This piece turns on the base of a desktop robot arm and holds the shoulder. Datum: base axis, underside z = 0, x along the shoulder axis.

- Base hub below: four 5.8 mm pegs, 3 long, at radius 10.5 on x and y, from a separate print; four 2.9 mm screws on a 14 mm circle between them; a 33 mm spacer bears around. The servo's centre screw is driven from above.
- Drum rim: 115 mm across, 0.8 below; guard lugs start at radius 57.5.
- Shoulder axis: y = −13, z = 51.5. Bearing 30 × 42 × 7 from x = 8; clamp ring 52 × 4 from x = 5.5, six 2.2 mm screws on 47. The upper arm swings at x < 4.5.
- Shoulder servo: ears bear at x = 26, holes 49.5 × 10; case 40.4 × 20, its centre 10.1 from the shaft, down and back at 45°.
- Four leads go down at (32, −8). A plug joint 7.8 × 2.6 lies level at (29, −3, 88.5), 49° off x.
- Holds 1.25 N m for minutes; stall 4 N m.
- 50 a year, indoors.

A servo that holds 1.25 N m for minutes gets warm, so this is PETG. Disc, plinth, pedestal and housing are one print, which leaves no screwed seam between shoulder and base.

It prints disc down. The shoulder's bearing seat then lies on its side, where the top of a round hole sags, so the seat has a flat roof that clears the ring. The recess for the clamp ring leaves a rim of only 1.4 mm, and a lead-in blunts its edge. Over the top this rim would sag too, onto a ring with only 0.1 mm to spare, and the corners of a flat roof would break out through it by 0.9 mm. So the top quarter has no rim: the ring lies open there, centred by the bearing and held by its screws.

The hub's pegs enter radial slots, 6 wide and 6.6 long. The flanks centre the hub and take torque, while the length forgives spacing errors between two prints.

The disc is 113 mm across, 1 mm inside the lugs. Pockets 8 mm wide lighten its underside and leave 1.6 mm ribs, but stop short of the spacer's seat. A 7 × 10 mm duct takes the leads down, beside a post for their tie, and a slotted saddle on the housing carries the plug joint. The slot is 0.2 mm wider than the plug and 2.5 mm deep, so hot melt holds the joint in it.

The model, in CadQuery:

```python
"""Turntable. Disc, plinth, pedestal and shoulder housing in one; z = 0 is its underside."""

import math
import cadquery as cq

SHOULDER_Y, SHOULDER_Z = -13, 109
LEAD_IN, BREAK = 0.5, 0.3  # chamfers of seats and spigots, and of small holes and edges on the bed
PUSH = 0.2  # on the diameter of a pilot that is pushed home by hand
SNUG = 0.1  # on a bearing's seat or spigot and a horn's pocket: it prints line to line, and the screws draw it home without play
CLAMP = 0.2  # left open beside a bearing's ring, so that the screws squeeze the ring
SLOT_TRAVEL = 0.6  # by which a pin's slot is longer than wide, so that the pins of one print all enter another
SEAM = 0.4  # depth of the line where the layers start


class STANDARD:
    length, width, ear_t = 40.4, 20, 2.5
    hole_x, hole_y = 49.5, 10
    up, axis = 10, 10.1
    boss_h, spline_h, room = 1.6, 3.8, 1.4


SERVO_GAP = 0.5  # on the length and width of a servo's window: its spline centres it in the horn before its ear screws go in
CROSS_PCD = 14
HORN_WEB = 1.2


class BIG:
    outer, width = 42, 7
    collar, shoulder, lip = 33, 38.6, 2.5  # collar and shoulder each touch one ring only; lip: what covers the outer ring


ST22_PILOT, ST29_PILOT, ST35_PILOT = 1.7, 2.3, 2.8
PILOT_DEPTH = 9
TIE_D = 9
PLUG_W = 7.8
PLUG_T = 2.6
PLUG_L = 14
TABLE_Z = 57.5
TIE_POST_H = 8
TIE_POST_FLAT = 1.1
TIE_POST_FLARE = 0.8
TABLE_R, TABLE_RIM, TABLE_EDGE, TABLE_CROWN, CROWN_R = 56.5, 4.5, 2.5, 7, 30
PLINTH_R, PLINTH_FOOT_R, PLINTH_H, PLINTH_NOSE, PLINTH_TAIL, PLINTH_BLEND = 24.5, 34, 12, -1, 20, 4
HOUSING_R, HOUSING_FAR, HOUSING_RIM, HOUSING_EDGE = 27.5, 37, 3, 2
PEDESTAL_FRONT, PEDESTAL_WAIST, PEDESTAL_TOE, PEDESTAL_SWEEP = -21, 28, -29, 40
PEDESTAL_HEEL, PEDESTAL_SLOPE, WELL_FLOOR = 40, 25, 12.6
BUTTRESS_OUT, BUTTRESS_T, BUTTRESS_SWEEP = 8, 6, 30
SERVO_TILT = 45
NOTCH_X, NOTCH_Y, NOTCH_W, NOTCH_DEPTH = 25, -15, 10, 8
DUCT_X, DUCT_Y, DUCT_W, DUCT_L = 32, -8, 7, 10
CLIP_X, CLIP_Y, CLIP_Z, CLIP_ANGLE = 29, -3, 146, -49  # where the elbow lead's two plugs meet
CLIP_AT, CLIP_L, CLIP_H, CLIP_WALL, CLIP_GRIP = -4, 7, 14, 1.6, 2.5
POCKET_W, POCKET_PITCH, POCKETS, POCKET_R, POCKET_DEPTH, PLINTH_POCKET = 8, 9.6, 11, 52, 2.7, 9.9  # ribbed underside
JOINT_GAP = 1
HUB_WEB = 7.4
HUB_BORE = 7
PEGS, PEG_D, PEG_L, PEG_R = 4, 6, 3, 10.5
RETAINER_D, RETAINER_T, RETAINER_PCD, RETAINER_SCREWS, RETAINER_PILOT = 52, 4, 47, 6, 6.5
ARM_INNER = 4.5


def polar(r, angle):
    return cq.Vector(r * math.cos(math.radians(angle)), r * math.sin(math.radians(angle)), 0)


def middle(s):
    """The middle of a servo's case, from its output."""
    return s.axis - s.length / 2


def spline_top(s):
    return s.up + s.boss_h + s.spline_h


def horn_top(s):
    return spline_top(s) + HORN_WEB


def ear_holes(s):
    return [(middle(s) + side * s.hole_x / 2, y) for side in (-1, 1) for y in (-s.hole_y / 2, s.hole_y / 2)]


MOUTH_X = ARM_INNER + JOINT_GAP  # near face of the shoulder housing
SPACER_L = JOINT_GAP + BIG.lip  # from a link to its bearing
JOINT_L = HUB_WEB + horn_top(STANDARD) - STANDARD.ear_t  # from a link to where the ears of its servo bear
BIG_FACE = horn_top(STANDARD) + HUB_WEB - SPACER_L
SEAT_X = ARM_INNER + JOINT_L
AXIS_H = SHOULDER_Z - TABLE_Z
TOWER_H = JOINT_L - JOINT_GAP - RETAINER_T - CLAMP
TIE_OFFSET = DUCT_L / 2 - TIE_POST_FLAT  # from the middle of a duct to the middle of its tie
IN_TABLE = cq.Location(cq.Plane(
    origin=(SEAT_X + STANDARD.ear_t, SHOULDER_Y, AXIS_H),
    xDir=(0, -math.sin(math.radians(SERVO_TILT)), math.cos(math.radians(SERVO_TILT))),
    normal=(-1, 0, 0),
))
CLIP_PLACE = cq.Plane(origin=(CLIP_X, CLIP_Y, CLIP_Z - TABLE_Z), xDir=(0, 0, 1), normal=polar(-1, CLIP_ANGLE))
WELL_POST = (DUCT_X, DUCT_Y + TIE_OFFSET, WELL_FLOOR)


def turned(*outline):
    """A body of revolution about z through (r, z) corners."""
    return cq.Workplane("XZ").polyline(outline).close().revolve(360, (0, 0, 0), (0, 1, 0))


def bore(d, depth, lead_in=BREAK):
    """A hole down from z = 0, with its lead-in."""
    return turned((0, 0), (d / 2 + lead_in, 0), (d / 2, -lead_in), (d / 2, -depth), (0, -depth))


def servo_seat(s, pilot, depth, pilot_depth):
    """The window for a servo's case, with a lead-in, and the pilot holes for its ears; in the servo's coordinates."""
    length, width = s.length + SERVO_GAP, s.width + SERVO_GAP
    case = (middle(s), 0, s.ear_t)
    window = cq.Workplane("XY", origin=case).rect(length, width).extrude(depth)
    lead_in = cq.Workplane("XY", origin=case).rect(length + 2 * BREAK, width + 2 * BREAK).extrude(BREAK, taper=45)
    pilots = (
        cq.Workplane("XY", origin=(0, 0, s.ear_t))
        .pushPoints(ear_holes(s))
        .circle(pilot / 2)
        .extrude(pilot_depth)
    )
    return window.union(lead_in).union(pilots)


def joint_room(s, pilot, bearing, face):
    """What a housing leaves free for a servo, its ear screws and the joint's bearing, up to the retainer; in the servo's coordinates."""
    depth, top = s.up + s.room - s.ear_t, face + bearing.lip - RETAINER_T - CLAMP
    shoulder = (
        cq.Workplane("XY", origin=(0, 0, s.ear_t + depth))
        .circle(bearing.shoulder / 2)
        .extrude(top - s.ear_t - depth)
    )
    seat = bore(bearing.outer + SNUG, top - face + bearing.width, LEAD_IN).translate((0, 0, top))
    return servo_seat(s, pilot, depth, depth).union(shoulder).union(seat)


def big_joint_room():
    """The same for the shoulder, with the retainer's recess and its pilot holes."""
    tower = (0, 0, STANDARD.ear_t + TOWER_H)
    recess = cq.Workplane("XY", origin=tower).circle((RETAINER_D + PUSH) / 2).extrude(RETAINER_T + CLAMP)
    pilots = (
        cq.Workplane("XY", origin=tower)
        .polarArray(RETAINER_PCD / 2, SERVO_TILT, 360, RETAINER_SCREWS)
        .circle(ST22_PILOT / 2)
        .extrude(-RETAINER_PILOT)
    )
    # lead-in for the retainer; a sharp rim doesn't print
    mouth = bore(RETAINER_D + PUSH, RETAINER_T, LEAD_IN).translate((0, 0, STANDARD.ear_t + SEAT_X - MOUTH_X))
    return joint_room(STANDARD, ST35_PILOT, BIG, BIG_FACE).union(recess).union(pilots).union(mouth)


def tie_post():
    """Four leads are tied to its flat side, and its flared end keeps the tie on."""
    r, flare = TIE_D / 2, TIE_POST_FLARE
    post = turned((0, -1), (r, -1), (r, TIE_POST_H - 2 * flare), (r + flare, TIE_POST_H - flare), (r + flare, TIE_POST_H), (0, TIE_POST_H))
    flat = cq.Workplane("XY", origin=(0, TIE_POST_FLAT - TIE_D / 2, 0)).box(2 * TIE_D, TIE_D, 4 * TIE_POST_H)
    return post.cut(flat)


def bar(width, z=0):
    """A round-ended strip from the plinth's nose to its tail."""
    return (
        cq.Workplane("XY", origin=(0, (PLINTH_NOSE + PLINTH_TAIL) / 2, z))
        .slot2D(PLINTH_TAIL - PLINTH_NOSE + width, width, 90)
    )


def hub_holes():
    """Pilot holes in a link under its hub, and a radial slot for each peg, whose flanks centre the hub and take its torque."""

    def pilots(d):
        return cq.Workplane("XY").polarArray(CROSS_PCD / 2, 45, 360, 4).circle(d / 2)

    def slots(d):
        return cq.Workplane("XY").polarArray(PEG_R, 0, 360, PEGS).slot2D(SLOT_TRAVEL + d, d)

    return (
        pilots(ST29_PILOT).extrude(PILOT_DEPTH)
        .union(pilots(ST29_PILOT + 2 * BREAK).extrude(BREAK, taper=45))
        .union(slots(PEG_D).extrude(PEG_L + LEAD_IN))
        .union(slots(PEG_D + 2 * LEAD_IN).extrude(LEAD_IN, taper=45))
    )


def pedestal_block(inset, start, end):
    """Shoulder housing and pedestal as seen along the shoulder axis, from one x to another."""
    r = HOUSING_R - inset
    back = cq.Vector(SHOULDER_Y, AXIS_H, 0) + polar(r, PEDESTAL_SLOPE)
    toe, waist = (PEDESTAL_TOE + inset, TABLE_RIM), (PEDESTAL_FRONT + inset, PEDESTAL_WAIST)
    return (
        cq.Workplane("YZ", origin=(start, 0, 0))
        .moveTo(*waist)
        .lineTo(SHOULDER_Y, AXIS_H)
        .lineTo(back.x, back.y)
        .lineTo(PEDESTAL_HEEL - inset / math.cos(math.radians(PEDESTAL_SLOPE)), TABLE_RIM)
        .lineTo(*toe)
        .radiusArc(waist, -PEDESTAL_SWEEP)
        .close()
        .extrude(end - start)
        .moveTo(SHOULDER_Y, AXIS_H)
        .circle(r)
        .extrude(end - start)
    )


def pedestal():
    """The shoulder housing on its foot, with the saddle for the elbow lead's socket."""
    body = pedestal_block(0, MOUTH_X, HOUSING_FAR)
    body = body.faces("<X").edges("not <Z").fillet(HOUSING_EDGE)
    body = body.faces(">X").edges("not <Z").chamfer(LEAD_IN)

    saddle = (
        cq.Workplane(CLIP_PLACE)
        .transformed(offset=(CLIP_GRIP - PLUG_W / 2 - CLIP_H / 2, 0, CLIP_AT))
        .box(CLIP_H, PLUG_T + 2 * CLIP_WALL, CLIP_L)
    )
    plugs = cq.Workplane(CLIP_PLACE).box(PLUG_W, PLUG_T + PUSH, 2 * PLUG_L)
    body = body.union(saddle).cut(plugs)

    # well for the servo's ears and the leads
    floor = cq.Workplane("XY").box(4 * HOUSING_FAR, 2 * TABLE_R, 2 * WELL_FLOOR)
    body = body.cut(pedestal_block(HOUSING_RIM, SEAT_X, HOUSING_FAR).cut(floor))

    # buttress on the far side
    top, toe = (HOUSING_FAR - 1, PEDESTAL_WAIST - HOUSING_EDGE), (HOUSING_FAR + BUTTRESS_OUT, TABLE_RIM)
    buttress = (
        cq.Workplane("XZ", origin=(0, PEDESTAL_FRONT + 1, 0))
        .moveTo(*top)
        .lineTo(top[0], TABLE_RIM)
        .lineTo(*toe)
        .radiusArc(top, -BUTTRESS_SWEEP)
        .close()
        .extrude(-BUTTRESS_T)
    )
    body = body.union(buttress)

    # notch where the leads go in
    notch = (
        cq.Workplane("XY", origin=(NOTCH_X, NOTCH_Y, AXIS_H + HOUSING_R - NOTCH_DEPTH))
        .box(HOUSING_FAR - NOTCH_X, NOTCH_W, NOTCH_DEPTH + 1, centered=(False, True, False))
    )
    seam_y = NOTCH_Y - NOTCH_W / 2
    seam = (
        cq.Workplane("XY")
        .box(2 * (NOTCH_X - MOUTH_X), 1.5 * SEAM, 1.5 * SEAM)
        .rotate((0, 0, 0), (1, 0, 0), 60)
        .translate((MOUTH_X, seam_y, AXIS_H + math.sqrt(HOUSING_R ** 2 - (seam_y - SHOULDER_Y) ** 2)))
    )
    return body.cut(notch).cut(seam)


def pockets(depth):
    """The ring of pockets between the ribs of the underside."""
    ribs = (
        cq.Workplane("XY")
        .rarray(POCKET_PITCH, 1, POCKETS - 1, 1)
        .rect(POCKET_PITCH - POCKET_W, 2 * TABLE_R)
        .extrude(depth)
    )
    return cq.Workplane("XY").circle(POCKET_R).circle(BIG.collar / 2 + 1).extrude(depth).cut(ribs)


plinth = (
    bar(2 * PLINTH_FOOT_R, TABLE_RIM)
    .extrude(PLINTH_H - TABLE_RIM, taper=math.degrees(math.atan2(PLINTH_FOOT_R - PLINTH_R, PLINTH_H - TABLE_RIM)))
    .faces(">Z")
    .edges()
    .fillet(PLINTH_BLEND)
)

table = (
    turned((0, 0), (TABLE_R - BREAK, 0), (TABLE_R, BREAK), (TABLE_R, TABLE_RIM), (CROWN_R, TABLE_CROWN), (0, TABLE_CROWN))
    .edges("%CIRCLE")
    .edges(">>Z[-2]")
    .fillet(TABLE_EDGE)
    .union(plinth)
    .union(pedestal())
    .cut(big_joint_room().val().moved(IN_TABLE))
)

# flat roof over the lying seat
side, roof = (BIG.outer + SNUG) / 2 / math.sqrt(2), BIG.outer / 2 + BREAK
table = table.cut(
    cq.Workplane("YZ", origin=(MOUTH_X, SHOULDER_Y, AXIS_H))
    .polyline([(side, side), (2 * side - roof, roof), (roof - 2 * side, roof), (-side, side)])
    .close()
    .extrude(BIG.lip + BIG.width)
)

# no rim over the retainer's top quarter, where it would sag
table = table.cut(
    cq.Workplane("XY", origin=(MOUTH_X, SHOULDER_Y, AXIS_H + (RETAINER_D + PUSH) / 2 / math.sqrt(2)))
    .box(RETAINER_T + CLAMP, 2 * HOUSING_R, HOUSING_R, centered=(False, True, False))
)

table = table.union(tie_post().translate(WELL_POST))

# ribbed underside
table = table.cut(pockets(POCKET_DEPTH))
# deeper under the plinth
table = table.cut(pockets(PLINTH_POCKET).intersect(bar(2 * PLINTH_R).extrude(PLINTH_POCKET)))

# duct into the drum
table = table.cut(
    cq.Workplane("XY", origin=(DUCT_X, DUCT_Y, 0)).rect(DUCT_W, DUCT_L).extrude(PLINTH_H + DUCT_W)
)
# way to the horn screw
table = table.cut(cq.Workplane("XY").circle(HUB_BORE / 2).extrude(PLINTH_H))
table = table.cut(hub_holes())

result = table
```
